Once a slit valve's door has settled on its seat, 800 of these a year, two to a door, lock it to a 21.92 mm cross bar so that nothing moves again in the vacuum. With the bar's axis and the door's middle as datum, the door's flat lands lie 6.2 mm above the axis on both sides of the bar and start 108.5 mm out; the bar lies against a 22 mm round trough in the door and ends at 147 mm, and the door is 68 mm wide. If the door sticks to its seat, each clamp takes 3.1 kN from the bar as the cylinder pulls away, and the fitter can reach it only from behind the door.

A saddle under the bar, screwed up into the door from behind, suits the access. It is 38 mm long, which nearly fills the 38.5 mm between the land's start and the bar's end.

Its upper faces stop 0.5 mm short of the lands, so the screws' force goes into the bar and holds the door's tilt by friction. Four M5 screws on 20 × 38 mm straddle the bar; a sticking door adds 3.1 / 4 = 0.8 kN to each. Their heads sink into 9.5 mm counterbores with 6.2 mm of metal beneath, and 3.25 mm remains between counterbore and bar.

The back is a 17.5 mm radius round the axis, 6.5 mm thick under the bar, and runs in tangent slopes to cheeks 5 mm high at the 50 mm width.

This outline is constant along the bar, so the piece is contoured on end from 304, faced to length, then drilled and counterbored from its back.

The part in CadQuery (millimetres):

```python
"""Door clamp. The origin is on the bar's axis at the clamp's own middle, 128 mm out from the door's middle; x runs along the bar, z toward the door."""

from math import acos, atan2, cos, hypot, sin
import cadquery as cq

CLEAR = {3: 3.4, 4: 4.5, 5: 5.5, 6: 6.6, 8: 9}  # ISO 273, medium
M5_SEAT_D = 9.5  # counterbore for an M5 cap screw
BAR_D = 22
DOOR_SCREW_Y = 19
CLAMP_L = 38
CLAMP_W = 50
CLAMP_R = 17.5
CLAMP_TOP = 5.7
CLAMP_CHEEK = 5
CLAMP_SCREW_PITCH = 20
CLAMP_SEAT_Z = -0.5
CLAMP_HOLES = [(i * CLAMP_SCREW_PITCH / 2, j * DOOR_SCREW_Y) for i in (-1, 1) for j in (-1, 1)]

cheek_y, cheek_z = CLAMP_W / 2, CLAMP_TOP - CLAMP_CHEEK
blend = atan2(cheek_z, cheek_y) - acos(CLAMP_R / hypot(cheek_y, cheek_z))  # the slope is tangent to the back
blend_y, blend_z = CLAMP_R * cos(blend), CLAMP_R * sin(blend)

clamp = (
    cq.Workplane("YZ")
    .moveTo(BAR_D / 2, 0)
    .lineTo(BAR_D / 2, CLAMP_TOP)
    .lineTo(CLAMP_W / 2, CLAMP_TOP)
    .lineTo(cheek_y, cheek_z)
    .lineTo(blend_y, blend_z)
    .threePointArc((0, -CLAMP_R), (-blend_y, blend_z))
    .lineTo(-cheek_y, cheek_z)
    .lineTo(-CLAMP_W / 2, CLAMP_TOP)
    .lineTo(-BAR_D / 2, CLAMP_TOP)
    .lineTo(-BAR_D / 2, 0)
    .threePointArc((0, -BAR_D / 2), (BAR_D / 2, 0))
    .close()
    .extrude(CLAMP_L / 2, both=True)
)

back = cq.Plane(origin=(0, 0, -CLAMP_R), xDir=(1, 0, 0), normal=(0, 0, -1))
clamp = (
    clamp.copyWorkplane(cq.Workplane(back))
    .pushPoints(CLAMP_HOLES)
    .cboreHole(CLEAR[5], M5_SEAT_D, CLAMP_R + CLAMP_SEAT_Z)
)

result = clamp
```
